Inside a robot's sealed box, something has to hold the battery down and carry the circuit board above it. Heights are from the box's floor, positions from the battery's centre.

The battery is 168 x 69 x 38 mm, weighs 0.9 kg and lies on the floor; leave 2 mm above it for a squeezed foam pad of 120 x 50 mm. The box has four bosses for 3.5 mm screws, 12 high, at (±96, ±20). Its end walls are at ±104. Motors begin 40 mm ahead of the centre.

The board measures 152 x 66 mm, with holes for 2.9 mm screws on 142 x 56. Its underside should lie at 48, with at least 3 mm of air for solder joints. When the robot is set down hard, the battery pushes with about 30 N. These are lithium cells, so the part mustn't feed a flame. 20,000 a year.

One bridge does both jobs, which saves a bracket and four screws. Its roof lies at height 40, which squeezes the pad to 2 mm. The legs stand 0.4 mm from the battery's ends and turn out into feet on the four bosses.

The wall is 2.2 mm. The pad passes the 30 N to the middle 120 mm of the 169 mm span, so the moment is 30 x (169 / 4 - 120 / 8) = 818 N mm. The roof is plain and 66.4 mm wide, and sees about 15 MPa, which PC-ABS carries.

Four posts rise 5.8 mm from the roof to the board's seat. Their pilots are cored from above. In the knock, the board and the legs keep the roof's ends nearly level, and between the posts it bows up by 30 x (2 x 142³ - 2 x 142 x 120² + 120³) / (384 x 2300 x 59) = 1.9 mm, with 2300 MPa for PC-ABS and 59 mm⁴ for the roof. That leaves 3.9 mm for an instant. Two ribs on top, 2.5 mm proud, would make the roof nearly twice as stiff, with 110 mm⁴, but it would still bow up by 1 mm. Of the 3.3 mm over the ribs 2.3 mm would be left, less than the 3 mm asked for, so the roof has none.

Flame-retardant PC-ABS answers the lithium cells and stays tough in a knock. The bridge is injection moulded; roof, feet and posts all draw in one direction, so it needs no slides. The legs' front and rear edges run 30 mm along the draw and would scrape in the mould if they stood upright. They lean in by 0.6 degrees toward the roof, which takes 0.3 mm off each side there.

The model, in FreeCAD:

```python
"""Battery cradle. Bridges the battery, presses it down through a pad and carries the board.

The box's floor lies at z = 33, the battery's centre at x = 0, y = 108; the motors lie toward -y."""

import math
import FreeCAD as App
import Part
from FreeCAD import Vector

DRAFT = 0.6
CLEAR = 3.9
SMALL_PILOT = 2.3
SMALL_BOSS = 6
BOX_Z = 30
BOX_WALL = 3
PACK, PACK_Y, CRADLE_X, CRADLE_DY, CRADLE_Z, PAD_T = (168, 69, 38), 108, 96, 20, 45, 2
BOARD_HOLES = (142, 56)
BOARD_Z = 81


def tan(degrees):
    return math.tan(math.radians(degrees))


def post(x, y, root, tip, d, draft=DRAFT):
    """A drafted round boss or core along z, d across at its tip."""
    h = abs(tip - root)
    return Part.makeCone(d / 2 + h * tan(draft), d / 2, h, Vector(x, y, root), Vector(0, 0, tip - root))


def pin(x, y, z0, z1, d):
    return Part.makeCylinder(d / 2, abs(z1 - z0), Vector(x, y, min(z0, z1)))


def pilot(x, y, mouth, floor, d):
    """A cored hole for a screw, d across at its mouth."""
    return post(x, y, mouth, floor, d - 2 * abs(floor - mouth) * tan(DRAFT))


def prism(points, way):
    """A polygon, extruded along way."""
    return Part.Face(Part.makePolygon(points + points[:1])).extrude(way)


def cradle_screws():
    return [(x, PACK_Y + dy) for x in (-CRADLE_X, CRADLE_X) for dy in (-CRADLE_DY, CRADLE_DY)]


def board_screws():
    return [(x * BOARD_HOLES[0] / 2, PACK_Y + y * BOARD_HOLES[1] / 2) for x in (-1, 1) for y in (-1, 1)]


half, ceiling, t = PACK[0] / 2 + 0.4, BOX_Z + BOX_WALL + PACK[2] + PAD_T, 2.2
section = [(half, ceiling), (half + 0.6, CRADLE_Z), (CRADLE_X + 5, CRADLE_Z), (CRADLE_X + 5, CRADLE_Z + t), (half + 0.6 + t, CRADLE_Z + t), (half + t, ceiling + t)]
section += [(-x, z) for x, z in section[::-1]]
cradle = prism([Vector(x, PACK_Y - PACK[1] / 2, z) for x, z in section], Vector(0, PACK[1], 0))

# the front and rear edges lean in toward the roof, for the draw
root, tip = CRADLE_Z - 1, ceiling + t + 1
wide = PACK[1] / 2 - 1
narrow = wide - (tip - root) * tan(DRAFT)
outline = [(-wide, root), (wide, root), (narrow, tip), (-narrow, tip)]
cradle = cradle.common(prism([Vector(-110, PACK_Y + y, z) for y, z in outline], Vector(220, 0, 0)))

cradle = cradle.fuse([post(x, y, ceiling + 1, BOARD_Z, SMALL_BOSS) for x, y in board_screws()]).removeSplitter()  # no ribs between them: the roof needs the air to bow up in a knock
cradle = cradle.cut([pilot(x, y, BOARD_Z, ceiling, SMALL_PILOT) for x, y in board_screws()] + [pin(x, y, CRADLE_Z, CRADLE_Z + t, CLEAR) for x, y in cradle_screws()])

result = cradle.removeSplitter()
Part.show(result)
```
